In a lift platform this sprocket pushes a rigid chain up through a quarter turn, with the chain's hinges 35 mm apart on a circle of 35 mm radius about the shaft. It drives 18 mm hardened rollers that sit between link plates 34 mm apart, and beside the teeth the plates come within 20.3 mm of the shaft's axis. The shaft is 25 mm with a key 8 × 7 × 70 mm sunk 4 mm into it, and leaves 74 mm between its collar and a spacer, centred on the chain; torque is 158 N m in use and 255 N m at peak, always in the load's direction, and 60 sprockets are needed a year.

Hinges 35 mm apart on a 35 mm radius make six teeth. The pockets have a 9.5 mm radius for the 18 mm rollers. As the chain straightens, each roller has to swing out past the tooth, so the flanks curve back in convex arcs of 20 mm radius and the tips, at 42 mm radius, are rounded to 3 mm; the rollers pass them over 0.5 mm clear. The arcs are tangent to the pockets, because the driven roller bears where they meet, with 158 N m / 30 mm = 5.3 kN. Hollow arcs of that radius would leave a 35° ridge there, and the load would dent both ridge and roller. A 9 mm roller radius on a 20 mm flank counts as 9 × 20 / 29 = 6.2 mm on a flat, so at the peak's 8.5 kN the contact pressure is 0.418 × √(8500 N × 206,000 MPa / (30 mm × 6.2 mm)) = 1,280 MPa, which the hardened teeth bear.

The teeth are 30 mm wide, which leaves 2 mm to the link plates on each side. The hub has to pass inside the plates, so it is 38 mm across, 1.3 mm clear of them. It fills the 74 mm between collar and spacer, which places the teeth and gives the key its full length. At peak the key bears 255 N m / 12.5 mm / (62 × 2.7 mm) = 122 MPa.

I turn the blank from 42CrMo4, mill the teeth, broach the keyway and harden it against wear. The bore is ground afterwards to 25.03 mm, so that it slides onto the shaft.

The model, in FreeCAD:

```python
"""Sprocket."""

import math
import FreeCAD as App
import Part
from FreeCAD import Vector

LEAD_IN = 0.5
PITCH = 35
TEETH = 6
TRACK_R = PITCH / 2 / math.sin(math.pi / TEETH)
DRIVE_ROLLER_D = 18
TIP_R, TIP_ROUND, POCKET_R, FLANK_R, TOOTH_W = 42, 3, DRIVE_ROLLER_D / 2 + 0.5, 20, 30
HUB_D, HUB_L, HUB_PLAY, HUB_FILLET, KEYWAY_R = 38, 74, 0.03, 0.8, 0.5
SHAFT_D = 25
HUB_KEY = (8, 7, 70, 4, 3.3)


def polar(radius, angle, about=Vector(0, 0, 0)):
    return about + Vector(radius * math.cos(math.radians(angle)), radius * math.sin(math.radians(angle)), 0)


def sprocket_outline():
    """Each flank is a convex arc, tangent to the pocket; a roller that swings out passes the rounded tip over 0.5 clear."""
    step = 360 / TEETH
    root, centre = [polar(r, 90 + step / 2, Vector(TRACK_R, 0, 0)) for r in (POCKET_R, POCKET_R + FLANK_R)]
    away = centre.Length
    # the tip's rounding touches the tip circle and the flank from inside
    round_r, reach = TIP_R - TIP_ROUND, FLANK_R - TIP_ROUND
    tip = math.degrees(math.atan2(centre.y, centre.x) - math.acos((round_r**2 + away**2 - reach**2) / (2 * round_r * away)))
    round_centre = polar(round_r, tip)
    flank_start = step / 2 - 90
    flank_end = math.degrees(math.atan2(round_centre.y - centre.y, round_centre.x - centre.x))
    side = [
        root,
        polar(FLANK_R, (flank_start + flank_end) / 2, centre),
        polar(FLANK_R, flank_end, centre),
        polar(TIP_ROUND, (flank_end + tip) / 2, round_centre),
        polar(TIP_R, tip),
    ]
    points = [Vector(p.x, -p.y, 0) for p in reversed(side)]
    points += [Vector(TRACK_R - POCKET_R, 0, 0)] + side
    points += [polar(TIP_R, step / 2), polar(TIP_R, step - tip)]
    arcs = [Part.Arc(*points[i:i + 3]).toShape() for i in range(0, len(points) - 2, 2)]
    edges = [arc.rotated(Vector(0, 0, 0), Vector(0, 0, 1), k * step) for k in range(TEETH) for arc in arcs]
    return Part.Face(Part.Wire(edges))


teeth, bore = sprocket_outline(), SHAFT_D + HUB_PLAY
sprocket = teeth.translated(Vector(0, 0, -TOOTH_W / 2)).extrude(Vector(0, 0, TOOTH_W))
sprocket = sprocket.fuse(Part.makeCylinder(HUB_D / 2, HUB_L, Vector(0, 0, -HUB_L / 2))).removeSplitter()
sprocket = sprocket.makeFillet(
    HUB_FILLET, [e for e in sprocket.Edges if e.isClosed() and abs(e.CenterOfMass.z) < HUB_L / 2 - 1]
)
sprocket = sprocket.cut(Part.makeCylinder(bore / 2, HUB_L + 2, Vector(0, 0, -HUB_L / 2 - 1)))
sprocket = sprocket.makeChamfer(LEAD_IN, [e for e in sprocket.Edges if abs(e.CenterOfMass.z) > HUB_L / 2 - 0.01])

keyway_x = bore / 2 + HUB_KEY[4]
keyway = Part.makeBox(keyway_x, HUB_KEY[0], HUB_L + 2, Vector(0, -HUB_KEY[0] / 2, -HUB_L / 2 - 1))
keyway = keyway.makeFillet(
    KEYWAY_R, [e for e in keyway.Edges if e.BoundBox.ZLength > HUB_L and e.CenterOfMass.x > keyway_x / 2]
)
sprocket = sprocket.cut(keyway)

result = sprocket
Part.show(result)
```
